Inside a drone's leg mechanism, an M4 × 0.7 stainless screw must move a cross nut that swings the leg up and, when down, locks it.

- Datum: the screw's axis along x, at y = 0.
- Two aluminium cheeks, from y = 9.5 to 15 on each side, guide the nut along x. Their slots will be cut to suit your part, up to 9 mm high.
- The leg's two prongs, from y = 3.5 to 8.9 on each side, embrace the nut. They turn about it by 72° during the stroke.
- The screw pulls with about 110 N over a 19 mm stroke.
- On a hard landing two toes beside the prongs, at the same y, push the nut up with 630 N, shared equally; the cheeks hold it.
- All contacts are greased. Dust, −10 to 40 °C.
- Nothing may stand out beyond the cheeks.
- Two per aircraft make 300 a year.

The prongs turn round the nut while it slides in the cheeks, so a plain cylinder suits both. I take 8 mm drawn phosphor bronze, which runs well with grease on the stainless screw and on aluminium. The drawn surface is the sliding surface.

Landing sets the strength. Each side carries 315 N from a toe centred at y = 6.2 to a cheek centred at 12.25: 315 × 6.05 = 1.9 N m. The weakest section is the middle, where the M4 thread crosses. It keeps about 40 mm³ of section modulus, so 47 MPa, which is low for this bronze. The thread is 8 mm long, eleven turns.

At 29 mm the nut ends 0.5 mm inside the cheeks' outer faces. Both ends have 0.3 mm chamfers so that it enters the slots. The thread is cut in a jig, square to the cylinder and at mid-length.

The part in build123d (millimetres):

```python
"""Barrel nut, drawn upright about its middle: its length runs along z here, which is y in the leg mechanism. The screw runs along x in both."""

from build123d import *

LEAD_IN = 0.3
LEAD_SCREW_D = 4
BARREL_NUT_D, BARREL_NUT_L = 8, 29
X = Vector(1, 0, 0)
CUT = Mode.SUBTRACT
ON_FLOOR = (Align.CENTER, Align.CENTER, Align.MIN)


def boss(d, at, way, length, mode=Mode.ADD):
    with Locations(Plane(at, z_dir=way)):
        Cylinder(d / 2, length, align=ON_FLOOR, mode=mode)


def bore(d, at, way, depth):
    boss(d, at, way, depth, CUT)


with BuildPart() as part:
    Cylinder(BARREL_NUT_D / 2, BARREL_NUT_L)
    chamfer(part.edges().filter_by(GeomType.CIRCLE), LEAD_IN)
    bore(LEAD_SCREW_D, (-BARREL_NUT_D, 0, 0), X, 2 * BARREL_NUT_D)

result = part.part
```
